Two supports, 300 a year, carry the core and coils of an oil-filled transformer, an estimated 770 kg, on the floor of its tank, 330 mm to each side of the middle. Above the floor, the underside of the core's lower yoke lies at 15 mm, where its lowest step is 57 mm thick, and the two steel channels that clamp the yoke have their undersides at 44.2 mm and their inner faces 166 mm apart. The floor is flat for 434 mm across the tank and then bends up into its side flanges; the core must stay clear of the tank's walls in transport, and since it is earthed at one chosen point, the supports must not connect it to the tank, even after years in hot oil. Lengthwise, four steel stops on the tank's floor hold the clamps, with 1 mm of play at each end.

A steel support would earth the core a second time and let a current circulate. Densified wood insulates, lasts in hot oil and is strong enough: half of 770 kg on the yoke's 57 x 60 mm is 1.1 MPa, even if the clamps bear nothing.

The block has two levels because the load comes down at two. Under the yoke 15 mm of wood remain, and the ends rise to 44.2 mm under the clamps. The notch between them is 166 mm wide, the distance between the clamps' inner faces, so each clamp bears on wood over its full depth. The stepped yoke lies loosely in the notch and is bonded to its floor.

The length of 434 mm fills the flat of the tank's floor. The bends at its ends then keep the block, and the core on it, from sliding toward a side wall; lengthwise the stops hold it.

The shape is a sawn bar, 60 mm wide, with one milled notch, and needs no tooling.

The model, in CadQuery:

```python
"""Core foot. The yoke lies in its notch and the clamps on its ends, which keep the core off the tank's side walls."""

import cadquery as cq

INCH = 25.4
PLATE = 3.04
FLAT_6 = 6.35
BASE_H = 3.25 * INCH
FLOOR = BASE_H + PLATE
RAIL_WALL = 4
WHEEL_D = 4 * INCH
FORK_H = 64
SKID_W = 4 * INCH
SKID_H = 1.75 * INCH
AXLE_Z = FLOOR + RAIL_WALL + WHEEL_D / 2
TRAY_T = FLAT_6
TANK_Z = AXLE_Z + FORK_H + SKID_H + TRAY_T  # inside of the tank floor
TANK_W = 450
CORE_STEPS = ((160, 57), (145, 88), (120, 120), (90, 144), (50, 162))  # strip width, stack: 205 cm2 in a 170 circle, 1.65 T at 7.2 V a turn
CORE_FOOT = 15
YOKE_Z = TANK_Z + CORE_FOOT + CORE_STEPS[0][0] / 2
FOOT_L, FOOT_W, FOOT_H = TANK_W - 16, 60, YOKE_Z - TANK_Z - SKID_W / 2
CLAMP_BOARD = 2
CLAMP_X = CORE_STEPS[-1][1] / 2 + CLAMP_BOARD

notch = (
    cq.Workplane("XY")
    .workplane(offset=CORE_FOOT)
    .box(2 * CLAMP_X, FOOT_W, FOOT_H, centered=(True, True, False))
)
foot = (
    cq.Workplane("XY")
    .box(FOOT_L, FOOT_W, FOOT_H, centered=(True, True, False))
    .cut(notch)
)

result = foot
```
